- Joins a gear motor to the bearing carrier of the shaft that it turns, in line, inside a sealed tube of 51 mm bore.
- Datum: the end face of the carrier's round neck, on the shaft's axis. The neck is 44 mm across and 21.2 mm long, up to a shoulder of 50.6 mm, with three M3 radial threads 16 mm from that face, at 90°, 210° and 330°.
- The motor's face lies 5 mm beyond the datum, away from the neck. It has a centring boss of 22 mm, 2.5 mm high, a 12 mm output shaft, and four M4 threads, 8 mm deep, on a 17 mm radius at 45° to the axes.
- Torque: 15 N m at peak, either way.
- The shafts are keyed directly, with no flexible coupling, so they must line up.
- Dry air. Quantity: 24 a year.

With no flexible coupling, concentricity decides the shape: a turned cup whose two bores are cut in one setting. The 44.05 mm bore fits over the neck, and the 22.1 mm bore takes the motor's boss.

The material is aluminium 6061-T6, tumbled and left uncoated, because it stays dry. The outside is 50.5 mm, which clears the tube by 0.25 mm all round and leaves a wall of 3.2 mm.

Four M4 screws hold the motor through the 5 mm floor, with their heads sunk so that the neck can seat against it. At 15 N m each carries 15 / (4 × 0.017) = 220 N. Three M3 screws hold the cup to the neck, at 15 / (3 × 0.022) = 227 N each. They are countersunk too, since the tube leaves no room for a head. The cup overlaps the neck by 20.5 mm, enough to keep the long motor straight.

The part in CadQuery (millimetres):

```python
"""Motor adapter."""

import math
import cadquery as cq

CLEAR = {3: 3.4, 4: 4.5, 5: 5.5}
SUNK_HEAD = 2.24  # ISO 10642 head, in thread diameters


def polar(radius, angle):
    return radius * math.cos(math.radians(angle)), radius * math.sin(math.radians(angle))


def circle_of(radius, angles):
    return [polar(radius, angle) for angle in angles]


FACE_NECK_D = 44
ADAPTER_D, ADAPTER_T, ADAPTER_L, ADAPTER_SCREW_Z, ADAPTER_SCREW_ANGLES = 50.5, 5, 20.5, 16, (90, 210, 330)
GEARMOTOR_SCREWS = circle_of(17, (45, 135, 225, 315))
GEARMOTOR_BOSS = 22
ADAPTER_OUT = [(ADAPTER_D - 1, -ADAPTER_T), (ADAPTER_D, 0.5 - ADAPTER_T), (ADAPTER_D, ADAPTER_L)]
ADAPTER_IN = [(FACE_NECK_D + 0.85, ADAPTER_L), (FACE_NECK_D + 0.05, ADAPTER_L - 0.4), (FACE_NECK_D + 0.05, 0), (GEARMOTOR_BOSS + 0.1, 0), (GEARMOTOR_BOSS + 0.1, -ADAPTER_T)]


def turned(*profile):
    """Turned piece from its half section, given as diameters and heights."""
    points = [(d / 2, z) for d, z in profile]
    return cq.Workplane("XZ").polyline(points).close().revolve(360, (0, 0, 0), (0, 1, 0))


def radial(radius, z, angles):
    """Places on a cylinder, with z pointing outward."""
    return [cq.Plane(origin=(*polar(radius, a), z), xDir=(0, 0, 1), normal=(*polar(1, a), 0)) for a in angles]


ADAPTER_SCREWS = radial(ADAPTER_D / 2, ADAPTER_SCREW_Z, ADAPTER_SCREW_ANGLES)

adapter = (
    turned(*ADAPTER_OUT, *ADAPTER_IN)
    .copyWorkplane(cq.Workplane("XY"))
    .pushPoints(GEARMOTOR_SCREWS)
    .cskHole(CLEAR[4], SUNK_HEAD * 4, 90, ADAPTER_T)
)
for place in ADAPTER_SCREWS:
    adapter = (
        adapter.copyWorkplane(cq.Workplane(place))
        .pushPoints([(0, 0)])
        .cskHole(CLEAR[3], SUNK_HEAD * 3, 90, 5)
    )

result = adapter
```
